A mobile welding cart carries its breakers, relay and terminals on one 35 mm rail in a closed electrical bay, and something has to hold that rail above the shelf. Take as datum the point on the shelf midway between two M5 threads, 280 mm apart across the cart. The rail is 340 mm long with its screws 320 mm apart. It lies level, with its centre 148 mm above the shelf and its back 20 mm behind the line of the threads. With its devices it weighs 2.5 kg, centred about 40 mm behind the rail's back; the tallest is 110 mm high, and leads leave above and below. The gear switches 400 V; the shelf is earthed. Leads pass some 190 to 200 mm out on each side, and a cable entry begins 37 mm in front of the threads. The cart is rolled about over workshop floors. We need 200 a year.

This is a light load on an upright face, so one folded angle does it, laser cut from 3 mm S235 and powder coated. The upright is 360 mm wide and 228 mm high, which backs the whole rail and stands 25 mm above the tallest device.

The foot is 35 mm deep and turns forward, away from the rail. Its two 5.5 mm holes are then clear of the devices, and its edge stops 22 mm short of the cable entry.

Rail and devices put 25 N x 40 mm = 1 Nm on the bend. Across 360 mm of 3 mm sheet that is about 2 MPa at rest. A fore-and-aft jolt acts 148 mm up, though: a hard knock at a threshold, say 3 g, adds 75 N x 148 mm = 11 Nm, and on the upright's own 1.9 kg another 57 N x 114 mm = 6.5 Nm. Only two screws hold the foot, so some 40 mm of sheet at each takes these 18.5 Nm, at about 155 MPa.

S235 yields only from 235 MPa, so the foot holds. At 2 mm it would not: the upright would weigh 1.3 kg, which makes 16.5 Nm in all, but the stress would be about 310 MPa, and the foot would bend for good. DC01 may yield from 140 MPa, so it could give way even at 3 mm.

A 3 mm sheet holds fewer than four turns of M5 thread, so the rail's two holes are 6.4 mm, for press-in nuts. The rail can then be screwed on from its own side.

The plate carries 400 V gear and needs a sure earth, but powder coat lies between it and the shelf. Before coating, a 12 mm circle round each of the foot's holes is therefore masked on top, and a serrated washer goes under each screw. The screws then join the plate to the earthed shelf.

The model, in FreeCAD:

```python
"""Switchgear plate, drawn where it stands in the cart: x across, y to the rear, z up. The brief's datum on the shelf is at (0, 180, 642)."""

import math
import FreeCAD as App
import Part
from FreeCAD import Vector

TUBE = 40
SHELF_T = 2
SHELF_RAIL_Z = 620
SHELF_TOP = SHELF_RAIL_Z + TUBE / 2 + SHELF_T
GEAR_Y, DIN_Z, DIN_LENGTH = 200, 790, 340  # switchgear plate
GEAR_T = 3  # at 2 mm a hard jolt would bend the foot for good beside its screws
CLEAR = {3: 3.4, 4: 4.5, 5: 5.5, 6: 6.6, 8: 9, 10: 11, 16: 17}
SHANK = {3: 4.2, 5: 6.4, 6: 8.7}  # of self-clinching nuts


def mirrored(*values):
    return [s * v for v in values for s in (1, -1)]


def plain(places, d, depth, way):
    """Cutters for plain through holes; way points out of the sheet."""
    return [Part.makeCylinder(d / 2, depth + 2, p + way, -way) for p in places]


def fold(t, x, y, z, top, foot):
    """Sheet of thickness t, inside radius t: an upright wall with a foot towards the front, joined by a bend."""
    def point(v, w):
        return Vector(-x, v, w)

    def bend(r, start, end):
        mid = point(y - 2 * t + r * math.sqrt(0.5), z + 2 * t - r * math.sqrt(0.5))
        return Part.Arc(start, mid, end).toShape()

    outer = [point(y - foot, z), point(y - 2 * t, z), point(y, z + 2 * t), point(y, top)]
    inner = [point(y - t, top), point(y - t, z + 2 * t), point(y - 2 * t, z + t), point(y - foot, z + t)]
    profile = Part.Wire([
        Part.makeLine(outer[0], outer[1]),
        bend(2 * t, outer[1], outer[2]),
        Part.makeLine(outer[2], outer[3]),
        Part.makeLine(outer[3], inner[0]),
        Part.makeLine(inner[0], inner[1]),
        bend(t, inner[1], inner[2]),
        Part.makeLine(inner[2], inner[3]),
        Part.makeLine(inner[3], outer[0]),
    ])
    return Part.Face(profile).extrude(Vector(2 * x, 0, 0))


REAR = Vector(0, 1, 0)
UP = Vector(0, 0, 1)

GEAR_SCREWS = [Vector(x, GEAR_Y - 20, SHELF_TOP + GEAR_T) for x in mirrored(140)]
DIN_SCREWS = [Vector(x, GEAR_Y, DIN_Z) for x in mirrored(DIN_LENGTH / 2 - 10)]


def gear_plate_holes():
    """The foot's screws earth the plate: round their holes a 12 mm circle is masked on top before coating."""
    return [*plain(GEAR_SCREWS, CLEAR[5], GEAR_T, UP), *plain(DIN_SCREWS, SHANK[5], GEAR_T, REAR)]


x, y, z, top = DIN_LENGTH / 2 + 10, GEAR_Y, SHELF_TOP, DIN_Z + 80
part = fold(GEAR_T, x, y, z, top, 35)
part = part.cut(gear_plate_holes())

result = part
Part.show(result)
```
